- Bottom member of a welded aluminium tailgate on a small load carrier.
- Datum: the rail's middle, at half its height.
- End stiles: 30 mm deep tubes that lean outward by 39 degrees from upright. Their inner faces are 689 mm apart at the datum height.
- Three upright tubes, 40 x 30 mm, stand on top at 0 and ±265 mm.
- Hinge straps lie on the outer face and are screwed on at ±265 mm, at the datum height, with M5 rivet nuts (7 mm holes).
- A 2 mm sheet is welded to the inner face, so both faces must be flush with the stiles.
- Load: 1.25 kN of sliding cargo, spread along the rail and pushing outward; the hinges hold it.
- Rain and mud. 600 a year, two per vehicle.

To lie flush with the stiles the rail must be 30 mm deep, and a 40 mm height gives the hinge screws a flat face. It is 6063-T6 tube with a 2 mm wall, which is light to lift and welds well.

Both ends are sawn at 39 degrees, so the rail is longer at the top and meets the leaning stiles over its full height. A square cut would leave wedge-shaped gaps to fill with weld.

Between the hinges the load bends it by 1,250 x 530 / 8 = 83 Nm. Across the 30 mm depth that is 33 MPa, low enough for metal softened by welding.

Two 7 mm holes take the hinges' rivet nuts. A 5.5 mm hole in the middle of the underside lets air out during welding and water out later.

The part in build123d (millimetres):

```python
"""Gate low rail. The origin lies on the tube's axis at one end; z runs along the rail, x up and y toward the inner face.
The datum, the rail's middle, is at z = 344.6."""

import math
from functools import cache
from build123d import *

WINDOW_R = 4
BED_X, BED_Z, FLARE, PANEL_T = 368, 460, 39, 2
RIB, RAIL, BED_WALL, TUBE_WALL, TUBE_R = 30, 40, 2, 3, 3
GATE_Z = (462, 647)
HINGE_X = 265
STRAP_SCREWS = (482, 512, 524, 538)
SIN, COS, TAN = (f(math.radians(FLARE)) for f in (math.sin, math.cos, math.tan))
RIVET_NUT = {4: (6, 9.5), 5: (7, 12), 6: (9, 14)}  # hole and length; they take the screws in sheet and tube
NUT_R = {size: hole / 2 for size, (hole, _) in RIVET_NUT.items()}
X, Y, Z = Vector(1, 0, 0), Vector(0, 1, 0), Vector(0, 0, 1)


def oblong(length, width, x=0, y=0):
    """The corners of a rectangle about (x, y)."""
    return [(x + a * length / 2, y + b * width / 2) for a, b in ((-1, -1), (1, -1), (1, 1), (-1, 1))]


def outline(points, radius=0, holes=None, windows=(), window_radius=WINDOW_R):
    """A plate's outline with rounded corners, its windows, and its holes as {diameter: points}."""
    with BuildSketch() as plate:
        Polygon(*points, align=None)
        if radius:
            fillet(plate.vertices(), radius)
        for window in windows:
            with BuildSketch(mode=Mode.SUBTRACT) as cut:
                Polygon(*window, align=None)
                fillet(cut.vertices(), window_radius)
        for diameter, centres in (holes or {}).items():
            with Locations(*centres):
                Circle(diameter / 2, mode=Mode.SUBTRACT)
    return plate.sketch


def box_tube(width, depth, wall=TUBE_WALL):
    """The section of a rectangular tube."""
    with BuildSketch() as section:
        RectangleRounded(width, depth, TUBE_R)
        add(outline(oblong(width - 2 * wall, depth - 2 * wall), TUBE_R - wall), mode=Mode.SUBTRACT)
    return section.sketch


def mitre(z, angle):
    """A saw cut through the axis at z that rises toward +x by the angle."""
    return Plane((0, 0, z), z_dir=(-math.sin(math.radians(angle)), 0, math.cos(math.radians(angle))))


def mitred_tube(width, depth, length, start=0, end=0, wall=TUBE_WALL):
    """A tube along z from 0 to its length, with mitred ends."""
    with BuildPart() as tube:
        extrude(Plane.XY.offset(-width) * box_tube(width, depth, wall), length + 2 * width)
        split(bisect_by=mitre(0, start), keep=Keep.TOP)
        split(bisect_by=mitre(length, end), keep=Keep.BOTTOM)
    return tube.part


def at(origin, z=Z, x=None):
    """A place whose z axis points along z."""
    return Location(Plane(origin, x_dir=x, z_dir=z))


def gate_half(z):
    """Half the length of a gate's rail at the height z."""
    return BED_X + (z - BED_Z) * TAN - (PANEL_T + RIB) / COS


def gate_rail(z, screws):
    half = gate_half(z)
    with BuildPart() as rail:
        add(mitred_tube(RAIL, RIB, 2 * half, -FLARE, FLARE, BED_WALL))
        for screw in screws:
            with Locations(*[at((screw - z, -RIB / 2, half + s * HINGE_X), -Y) for s in (-1, 1)]):
                Hole(NUT_R[5], BED_WALL)
        with Locations(at((-RAIL / 2, 0, half), -X)):  # vent
            Hole(2.75, BED_WALL)
    return rail.part


@cache
def make_gate_low_rail():
    return gate_rail(GATE_Z[0] + RAIL / 2, STRAP_SCREWS[:1])


result = make_gate_low_rail()
```
